This is the grip by which the user carries, locks and unlocks the filter holder of an espresso machine. Take the rear face of the metal ferrule in front of it as zero: 30 mm in diameter, with a socket of 20 mm diameter, 4 mm deep. An M10 rod runs along the axis and ends at 106 mm. A metal cap screws onto the rod and clamps the grip against the ferrule; it has a 20 mm collar and a spigot of 14 mm diameter, 18 mm long, with 14 mm of thread. A hand pushes with up to 50 N at the far end. The ferrule is hot from brewing, and the grip must stay comfortable and survive washing up by hand. 4,000 a year.

A hot ferrule and a bare hand call for a stiff insulator, so I mould the grip in bakelite. The rod clamps it from end to end, which suits a brittle material: it is mostly pressed.

Length follows from the rod. At 112 mm, the cap's spigot starts at 94 mm and takes 12 mm of rod, without the rod reaching the end of the thread.

The outside starts at 28 mm, narrows to a waist of about 24 mm for the fingers and swells to about 33 mm near the end, so the hand doesn't slip off. At the waist, 50 N on a 90 mm lever gives about 3.5 MPa.

A 19.7 mm spigot, 3 mm long, centres the grip in the ferrule. Because of the waist the mould opens sideways, and pins from both ends form the bore. It therefore tapers from 12.4 to 10.5 mm, with a wider pocket at the rear for the cap.

CAD program (CadQuery, mm):

```python
"""Handle."""

import cadquery as cq

ROD_CLEAR = 10.5
HANDLE_L = 112
HANDLE_D = 33
CAP_SPIGOT = 18
HANDLE_SEAT = HANDLE_L - CAP_SPIGOT - 1


def outline(points):
    """A closed face through (x, y) or (x, y, fillet radius) points."""
    corners = [p[:2] for p in points]
    sketch = cq.Sketch().polygon(corners + corners[:1])
    for x, y, radius in (p for p in points if len(p) == 3):
        nearest = cq.selectors.NearestToPointSelector((x, y, 0))
        sketch = sketch.reset().vertices(nearest).fillet(radius)
    return sketch.reset()


def turned(*points):
    """The (radius, z) outline revolved about z."""
    return (
        cq.Workplane("XZ")
        .placeSketch(outline(points))
        .revolve(360, (0, 0, 0), (0, 1, 0))
    )


handle = turned(
    (6.2, -3),
    (9.85, -3),
    (9.85, 0),
    (14, 0, 1),
    (11.5, 22, 120),
    (HANDLE_D / 2 + 0.3, HANDLE_L - 14, 30),
    (HANDLE_D / 2 - 1.5, HANDLE_L, 4.5),
    (7.35, HANDLE_L),
    (7.15, HANDLE_SEAT),
    (ROD_CLEAR / 2, HANDLE_SEAT),
)

result = handle
```
